This housing closes the tip of a painting robot's forearm and carries the turning wrist. Datum: its rear joint face and the wrist's roll axis; x forward, y sideways, z up, in mm.

- Rear: an end plate 176 wide, from z −102 to +88, with 6 mm dowels at (±31, 69).
- Six M6 screws from behind the plate hold the housing to it, at (±54, 54), (±76, −29) and (±71, −85), and reach 11 mm into it.
- Four M8 screws hold the plate to the forearm. Their heads bear on the plate at (±77, 0), (0, 77) and (0, −89) and must be reachable on the finished wrist.
- Inside: gears 112 across, from x = 9 to 51. Two pinions 40 across at (±36, −62.4), each with a 6001 bearing at x = 53 to 61.
- Front: a crossed-roller bearing 120 across from x = 67 to 82, with eight M5 on a 105 circle. A seal ring bolts on at x = 80 with six M4 on a 136 circle. It is 170 across and has 8 mm holes in line with the upper three M8 screws.
- Tooth force 1.5 kN continuous.
- Grease inside, solvent outside; a grease inlet is needed.
- To set the roll axis at zero, a 5 mm pin from outside must reach a hole in the gear hub at x = 62, 45° up toward +y.
- 150 a year.

The gears run well only if roller bearing seat, pinion seats and dowel holes agree, so all are cut in one set-up, on a mill whose table turns the block end for end. A casting would need that same machining plus a pattern. I mill the case from a 6061-T6 block.

The gear room is 116 mm across and the pinion rooms 44, 2 mm clear of the teeth all round. Both end at x = 53. That leaves a 14 mm floor under the roller bearing, enough for M5 threads 10 mm deep that do not break through. The bearing sits 13 mm deep and stands 2 mm proud, where it can centre the seal ring.

The M8 heads lie in four side pockets 24 mm wide, with 7 mm of wall to the gear room at the upper three. An 8 mm hole from the front lets a straight driver reach each head. The lowest pocket lies between the pinions and opens outward, so that a hex key can swing.

A tapped port at 45° takes grease, which a 5 mm bore behind it leads inside. With the plug out, the same bore guides the zero pin.

The part in CadQuery (millimetres):

```python
"""Gear case. Here x = 0 is the wrist's centre, 159 in front of the rear joint face; y and z are as in the brief. J4 is the roll axis."""

import math
import cadquery as cq

WRIST_X = 1385
PITCH = {4: 0.7, 5: 0.8, 6: 1}
SLIDE = 0.01
ZERO_PIN = 5
PLUG = (10, 1, 8)  # DIN 906 taper plug: thread, pitch, length
END_PLAY = 0.15  # left in a stack of three machined lengths, so that screws cannot preload it
FORE = (1, 0, 0)
AFT = (-1, 0, 0)


def polar(radius, angle):
    return radius * math.cos(math.radians(angle)), radius * math.sin(math.radians(angle))


def ring(pcd, count, clock=0):
    return [polar(pcd / 2, clock + 360 * k / count) for k in range(count)]


def both(*points):
    return [(side * y, z) for y, z in points for side in (-1, 1)]


def at_x(x, points):
    return [(x, y, z) for y, z in points]


def revolved(points):
    """A closed profile (x, radius) turned about the x axis."""
    return cq.Workplane("XY").polyline(points).close().revolve(360, (0, 0), (1, 0))


def holes(at, up, d, depth, drill=0, deep=0):
    """Holes from the points "at", against "up". With a drill given, they go on to its full depth and end in its point."""
    side = [(0, 1), (d / 2, 1), (d / 2, -depth)]
    if drill:
        side += [(drill / 2, -depth), (drill / 2, -deep)]
    side.append((0, side[-1][1] - 0.3 * drill))
    tool = cq.Workplane("XZ").polyline(side).close().revolve(360, (0, 0), (0, 1)).val()
    return cq.Workplane("XY").newObject([tool.moved(cq.Plane(p, normal=up).location) for p in at])


def tapped(at, up, d, depth, pitch=0):
    lead = pitch or PITCH[d]
    return holes(at, up, d, depth, round(d - lead + 0.01, 1), depth + 2 * lead)


def thread_depth(d, length, grip):
    return math.ceil(length - grip + 1.5 * PITCH[d])


MODULE = 2
WRIST_GEAR_TEETH = 54
WRIST_PINION_TEETH = 18
SHAFT_CENTRES = MODULE * (WRIST_GEAR_TEETH + WRIST_PINION_TEETH) / 2
SHAFTS = [polar(SHAFT_CENTRES, 240), polar(SHAFT_CENTRES, 300)]  # J4, J5, from the J4 axis
FOREARM_END = 1200
END_PLATE_SPAN, CASE_NECK, CASE_FRONT, CASE_HALF, CASE_BOTTOM, CASE_BOSS = (FOREARM_END - WRIST_X, -159), -103, -79, 88, -102, 180
POCKETS, POCKET_WIDTH, POCKET_END = [(77, 0), (0, 77), (-77, 0), (0, -89)], 24, -109
POCKET_SPLAY = 8  # the deep pocket underneath opens outward, so that a hex key swings 70 degrees
FLANK_STEP = (2, -70, -22, -112)  # a shallow field in each flank of the gear case: depth, from z, to z, where it ends
CASE_LUG = (13, 98)  # on top of the boss: half width, height
CASE_SCREWS = both((54, 54), (76, -29), (71, -85))
CASE_GRIP = END_PLATE_SPAN[1] - END_PLATE_SPAN[0] - 7
CASE_DOWELS, CASE_DOWEL = both((31, 69)), 6
GEAR_FLOOR, GEAR_ROOM, PINION_ROOM, CASE_BORE = -106, 116, 44, 92
J4_BEARING, J4_BEARING_X = (120, 15, 105), -92  # outside, width, outer bolt circle
NECK_GRIP = 7
J4_PORT_X, J4_PORT_WAY = -97, (0, *polar(1, 45))  # the grease inlet, which also takes the zero pin
J4_PORT = at_x(J4_PORT_X, [polar(CASE_BOSS / 2, 45)])

rear, (bearing, width) = END_PLATE_SPAN[1], (28, 8)  # 6001

case = (
    cq.Workplane("YZ", origin=(rear, 0, 0))
    .moveTo(-CASE_HALF, 0)
    .lineTo(-CASE_HALF, CASE_BOTTOM)
    .lineTo(CASE_HALF, CASE_BOTTOM)
    .lineTo(CASE_HALF, 0)
    .threePointArc((0, CASE_HALF), (-CASE_HALF, 0))
    .close()
    .extrude(CASE_NECK - rear)
    .edges("|X and <Z")
    .fillet(28)
)

# The boss, with its lug running out along the tangents at 72 degrees
foot_y, foot_z = polar(CASE_BOSS / 2, 72)
root_y = CASE_LUG[0] + 6
root_z = foot_z + (foot_y - root_y) / math.tan(math.radians(72))
neck = (
    cq.Workplane("YZ", origin=(CASE_NECK, 0, 0))
    .moveTo(foot_y, foot_z)
    .lineTo(root_y, root_z)
    .lineTo(*CASE_LUG)
    .lineTo(-CASE_LUG[0], CASE_LUG[1])
    .lineTo(-root_y, root_z)
    .lineTo(-foot_y, foot_z)
    .threePointArc((0, -CASE_BOSS / 2), (foot_y, foot_z))
    .close()
    .extrude(CASE_FRONT - CASE_NECK)
)
neck = (
    neck.edges("|X")
    .edges(cq.selectors.BoxSelector((CASE_NECK, -root_y - 1, root_z - 1), (CASE_FRONT, root_y + 1, root_z + 1)))
    .fillet(8.5)
    .edges("|X and >Z")
    .fillet(2)
)
case = case.union(neck)

# Gear room, bore and the J4 bearing's seat with its lead-in chamfer
lead = 0.8
case = case.cut(
    revolved(
        [
            (rear, 0),
            (rear, GEAR_ROOM / 2),
            (GEAR_FLOOR, GEAR_ROOM / 2),
            (GEAR_FLOOR, CASE_BORE / 2),
            (J4_BEARING_X, CASE_BORE / 2),
            (J4_BEARING_X, J4_BEARING[0] / 2),
            (CASE_FRONT - lead, J4_BEARING[0] / 2),
            (CASE_FRONT, J4_BEARING[0] / 2 + lead),
            (CASE_FRONT, 0),
        ]
    )
)

# Pinion rooms and their bearing seats
pinion_room = revolved(
    [
        (rear, 0),
        (rear, PINION_ROOM / 2),
        (GEAR_FLOOR, PINION_ROOM / 2),
        (GEAR_FLOOR, (bearing + SLIDE) / 2),
        (GEAR_FLOOR + width + END_PLAY, (bearing + SLIDE) / 2),
        (GEAR_FLOOR + width + END_PLAY, (bearing - 4) / 2),
        (GEAR_FLOOR + width + 2, (bearing - 4) / 2),
        (GEAR_FLOOR + width + 2, 0),
    ]
)
for y, z in SHAFTS:
    case = case.cut(pinion_room.translate((0, y, z)))

# Screw pockets
half = POCKET_WIDTH / 2
pocket = (
    cq.Workplane("YZ", origin=(rear, 0, 0))
    .center(POCKETS[0][0] + (40 - half) / 2, 0)
    .rect(40 + half, POCKET_WIDTH)
    .extrude(POCKET_END - rear)
    .edges("|X and <Y")
    .fillet(8.5)
)
for angle in (0, 90, 180):
    case = case.cut(pocket.rotate((0, 0, 0), (1, 0, 0), angle))

low = POCKETS[3][1]
deep_pocket = (
    cq.Workplane("YZ", origin=(rear, 0, 0))
    .polyline(
        [
            (-half, low + half),
            (-half, low),
            (-half - POCKET_SPLAY, low - 40),
            (half + POCKET_SPLAY, low - 40),
            (half, low),
            (half, low + half),
        ]
    )
    .close()
    .extrude(POCKET_END - rear)
    .edges("|X and (not <Z)")
    .fillet(8.5)
)
case = case.cut(deep_pocket)

# Flank fields, with taps for a hose clip
depth, low, high, end = FLANK_STEP
for side in (-1, 1):
    flank_step = (
        cq.Workplane("YZ", origin=(rear, 0, 0))
        .center(side * (CASE_HALF - depth + 20), (low + high) / 2)
        .rect(40, high - low)
        .extrude(end - rear)
        .edges("|X")
        .fillet(8.5)
    )
    flank_taps = [(-140, side * (CASE_HALF - depth), z) for z in (-31, -63)]
    case = case.cut(flank_step).cut(tapped(flank_taps, (0, side, 0), 4, 6))

# Rear joint face
case = case.cut(tapped(at_x(rear, CASE_SCREWS), AFT, 6, thread_depth(6, 30, CASE_GRIP)))
case = case.cut(holes(at_x(rear, CASE_DOWELS), AFT, CASE_DOWEL, 13, CASE_DOWEL - 0.2, 13 + 2))

# J4 bearing ring and neck screws
case = case.cut(tapped(at_x(J4_BEARING_X, ring(J4_BEARING[2], 8, 22.5)), FORE, 5, thread_depth(5, 18, J4_BEARING[1] - 5.4)))
case = case.cut(tapped(at_x(CASE_FRONT, ring(136, 6, 15)), FORE, 4, thread_depth(4, 16, NECK_GRIP)))

# for a straight driver, which passes the hand with J4 turned aside
case = case.cut(holes(at_x(POCKET_END, POCKETS), AFT, 8, CASE_FRONT - POCKET_END))

# Grease inlet and zero pin
case = case.cut(tapped(J4_PORT, J4_PORT_WAY, PLUG[0], PLUG[2] + 2, PLUG[1]))
case = case.cut(holes(J4_PORT, J4_PORT_WAY, ZERO_PIN, (CASE_BOSS - CASE_BORE) / 2 + 1))

result = case
```
